This shell covers the front of a seated robot's hips, and goes on from above after legs and waist are mounted. Datum is the waist axis at the seat's top, x forward, z up. A base plate, its top at z = 12 mm, offers two M4 threads at x = 68, y = ±12. The rear shell meets it at x = -8; 2.9 mm screws come forward from there at y = ±130, z = 42 and y = ±108, z = 133. The thighs' centre lines start at y = ±112, z = 92, splay 4 degrees outward and fall 2. Each thigh begins 82 mm along its line, is 125 mm wide, and reaches 48 mm above the line and 64 below. A 25 mm square bar runs 22.5 mm inside each line, from the hip on; 30 and 56 mm along, the heads of two M8 screws stand 8 mm out of its outer side. The torso's ball-shaped rim, 166 mm wide about z = 185, turns and bows in the shell's top. Twenty a year.

Because the legs are already there, the shell must drop over them: its two thigh bays are open downward. They are 130 mm wide and leave 2.5 mm beside each thigh and 4 mm above it, with further cuts for the bars and their screw heads.

Such a shape, with posts and lugs inside, would need a costly mould. I print it in nylon with a 3 mm wall and paint it. The lower edge turns into a level ledge 3 mm thick, 1 mm above the seat, instead of running out thin.

The torso's opening is a round hole of 178 mm, since the rim turns in it, and its edge rolls in with a 6 mm radius. Four posts take the rear shell's screws in 2.3 mm pilot holes 12 mm deep. A lug 4 mm thick, braced by a gusset between its two screw holes, rests on the base plate and holds the shell while the back is off.

The model, in CadQuery:

```python
"""Pelvis front. Here z = 0 is the floor, 405 under the seat's top; x and y are the brief's."""

import math
import cadquery as cq

CLEARANCE = {4: 4.5}  # ISO 273, medium
PILOT = {2.9: 2.3}  # pilot holes of tapping screws
DRILL_POINT = 0.18  # height of a 140 degree point over its diameter


def section(z, x0, x1, w, n):
    """The level outline at z: x0 to x1 deep, w to each side. n: 2 an ellipse, 3 full, 6 nearly square."""
    x, half, edges = (x0 + x1) / 2, (x1 - x0) / 2, []
    for high in (w, -w):
        turns = [k * math.pi / 400 for k in range(401)]
        rise = [abs(math.sin(t)) ** (2 / n) if 0 < k < 400 else 0 for k, t in enumerate(turns)]
        fine = [cq.Vector(x + half * math.copysign(abs(math.cos(t)) ** (2 / n), math.cos(t)), high * r, z) for t, r in zip(turns, rise)]
        run = [0]
        for a, b in zip(fine, fine[1:]):
            run.append(run[-1] + (b - a).Length)
        points, i = [fine[0]], 0
        for k in range(1, 12):
            s = run[-1] * k / 12
            while run[i + 1] <= s:
                i += 1
            points.append(fine[i] + (fine[i + 1] - fine[i]) * ((s - run[i]) / (run[i + 1] - run[i])))
        points.append(fine[-1])
        ways = [cq.Vector(0, math.copysign(run[-1] / 12, sense * high), 0) for sense in (1, -1)]
        edges.append(cq.Edge.makeSpline(points, tangents=ways, parameters=list(range(13)), scale=False))
    return cq.Wire.assembleEdges(edges)


def even(rows):
    """Rows at even steps, on curves that pass through the given ones and never overshoot them."""
    steps = [math.hypot(b[0] - a[0], max(abs(v - u) for u, v in zip(a[1:4], b[1:4]))) for a, b in zip(rows, rows[1:])]
    rates = [[(v - u) / h for u, v in zip(a, b)] for a, b, h in zip(rows, rows[1:], steps)]
    slopes = [rates[0], *([2 * p * q / (p + q) if p * q > 0 else 0 for p, q in zip(a, b)] for a, b in zip(rates, rates[1:])), rates[-1]]
    out, count = [], min(max(round(sum(steps) / 15), 14), 36)
    for i in range(count):
        s, k = i * sum(steps) / (count - 1), 0
        while k < len(steps) - 1 and s > steps[k]:
            s, k = s - steps[k], k + 1
        t, h = s / steps[k], steps[k]
        out.append([(1 + 2 * t) * (1 - t) ** 2 * a + t * (1 - t) ** 2 * h * p + t * t * (3 - 2 * t) * b + t * t * (t - 1) * h * q for a, b, p, q in zip(rows[k], rows[k + 1], slopes[k], slopes[k + 1])])
    return out


def inset(rows, wall):
    """Rows one wall further in, which reach 1 past both ends."""
    out = []
    for k, (z, x0, x1, w, n) in enumerate(rows):
        a, b = rows[max(k - 1, 0)], rows[min(k + 1, len(rows) - 1)]
        d0, d1, dw = (wall * math.hypot(1, (b[i] - a[i]) / (b[0] - a[0])) for i in (1, 2, 3))
        z += -1 if k == 0 else 1 if k == len(rows) - 1 else 0
        out.append((z, x0 + d0, x1 - d1, w - dw, n))
    return out


def upright(rows, wall=0.0):
    """A smooth solid along Z through rows (z, x0, x1, half width, n)."""
    rows = even(inset(rows, wall) if wall else rows)
    return cq.Workplane(obj=cq.Solid.makeLoft([section(*row) for row in rows]))


SEAT_TOP = 405
BASE_THICK = 12
BASE_FRONT_SCREW = (68, 12)
HIP, HIP_SPLAY, THIGH_SLOPE = (112, 497), 4, 2

SHELL_WALL = 3
SHELL_SPLIT = -8
POST_D, POST_FOOT = 11, 4
PELVIS_ROWS = ((406, -122, 92, 130, 2.8), (422, -140, 99, 150, 2.9), (445, -147, 101, 158, 2.9), (500, -141, 104, 154, 2.8), (545, -127, 112, 138, 2.6), (568, -113, 108, 119, 2.3), (580, -97, 97, 99, 2.05))
WAIST_HOLE, WAIST_LIP = 178, 6  # the pelvis's edge rolls into the hole with this radius
PELVIS_SCREWS = ((130, 447), (108, 538))
LUG_RIM = 7
LUG_GUSSET = 30
BIG = 400


def both(spots):
    return [(s * y, z) for y, z in spots for s in (-1, 1)]


def pelvis_shell():
    """Its lower edge ends in a level ledge, one wall thick."""
    foot, top, room = PELVIS_ROWS[0][0], PELVIS_ROWS[-1][0], upright(PELVIS_ROWS, SHELL_WALL)
    layer = (
        cq.Workplane("XY", origin=(0, 0, foot + SHELL_WALL))
        .rect(2 * BIG, 2 * BIG)
        .extrude(top - foot - 2 * SHELL_WALL)
    )
    opening = cq.Solid.extrudeLinear(room.faces("<Z").val(), cq.Vector(0, 0, 2 * SHELL_WALL))
    lip = (
        cq.Workplane("XY", origin=(0, 0, top - WAIST_LIP - 1))
        .circle(WAIST_HOLE / 2 + WAIST_LIP / 2 + 1)
        .extrude(WAIST_LIP)
    )
    r, flare = WAIST_HOLE / 2, WAIST_HOLE / 2 + WAIST_LIP + 1
    waist = (
        cq.Workplane("XZ")
        .moveTo(0, top - 20)
        .lineTo(r, top - 20)
        .lineTo(r, top + 0.5 - WAIST_LIP)
        .tangentArcPoint((r + WAIST_LIP, top + 0.5), relative=False)
        .lineTo(flare, top + 0.5)
        .lineTo(flare, top + 5)
        .lineTo(0, top + 5)
        .close()
        .revolve(360, (0, 0), (0, 1))
    )
    return (
        upright(PELVIS_ROWS)
        .cut(room.intersect(layer))
        .cut(cq.Workplane(obj=opening))
        .union(lip)
        .cut(waist)
    )


def thigh_bay(side):
    """The room of a thigh, open downward."""
    bay = (
        cq.Workplane("XZ")
        .moveTo(78, -110)
        .lineTo(200, -110)
        .lineTo(200, 52)
        .lineTo(78 + 55, 52)
        .tangentArcPoint((78, 52 - 55), relative=False)
        .close()
        .extrude(65, both=True)
    )
    inner = cq.Workplane("XY").box(50, 48, 130, centered=False).translate((40, min(-side * 47, side * 1), -110))
    return (
        bay.union(inner)
        .rotate((0, 0, 0), (0, 1, 0), THIGH_SLOPE)
        .rotate((0, 0, 0), (0, 0, 1), side * HIP_SPLAY)
        .translate((0, side * HIP[0], HIP[1]))
    )


def make_pelvis_front():
    spots = both(PELVIS_SCREWS)
    inside = upright(PELVIS_ROWS, SHELL_WALL / 2)
    front = cq.Workplane("YZ", origin=(SHELL_SPLIT, 0, SEAT_TOP)).rect(2 * BIG, 2 * BIG).extrude(BIG)
    shell = pelvis_shell().intersect(front)

    # screw posts along x, grown into the wall of the shell
    posts = (
        cq.Workplane("YZ", origin=(SHELL_SPLIT, 0, 0))
        .pushPoints(spots)
        .circle(POST_D / 2)
        .extrude(200 - SHELL_SPLIT)
        .intersect(inside)
    )
    shell = shell.union(posts)

    for side in (-1, 1):  # bays for the thighs, open downward
        shell = shell.cut(thigh_bay(side))

    d = PILOT[2.9]
    pilot = (
        cq.Workplane("XY")
        .polyline([(0, 0), (0, d / 2), (12, d / 2), (12 + d * DRILL_POINT, 0)])
        .close()
        .revolve(360, (0, 0), (1, 0))
    )
    for y, z in spots:
        shell = shell.cut(pilot.translate((SHELL_SPLIT, y, z)))

    tip, half, base = BASE_FRONT_SCREW[0] - LUG_RIM, BASE_FRONT_SCREW[1] + LUG_RIM, SEAT_TOP + BASE_THICK
    gusset = (
        cq.Workplane("XZ")
        .polyline([(tip, base + POST_FOOT), (110, base + POST_FOOT), (110, base + LUG_GUSSET)])
        .close()
        .extrude(SHELL_WALL / 2, both=True)
    )
    lug = (
        cq.Workplane("XY")
        .box(110 - tip, 2 * half, POST_FOOT, centered=False)
        .translate((tip, -half, base))
        .union(gusset)
        .intersect(inside)
    )
    screws = (
        cq.Workplane("XY", origin=(0, 0, base))
        .pushPoints([(BASE_FRONT_SCREW[0], s * BASE_FRONT_SCREW[1]) for s in (-1, 1)])
        .circle(CLEARANCE[4] / 2)
        .extrude(POST_FOOT)
    )
    return shell.union(lug).cut(screws)


result = make_pelvis_front()
```
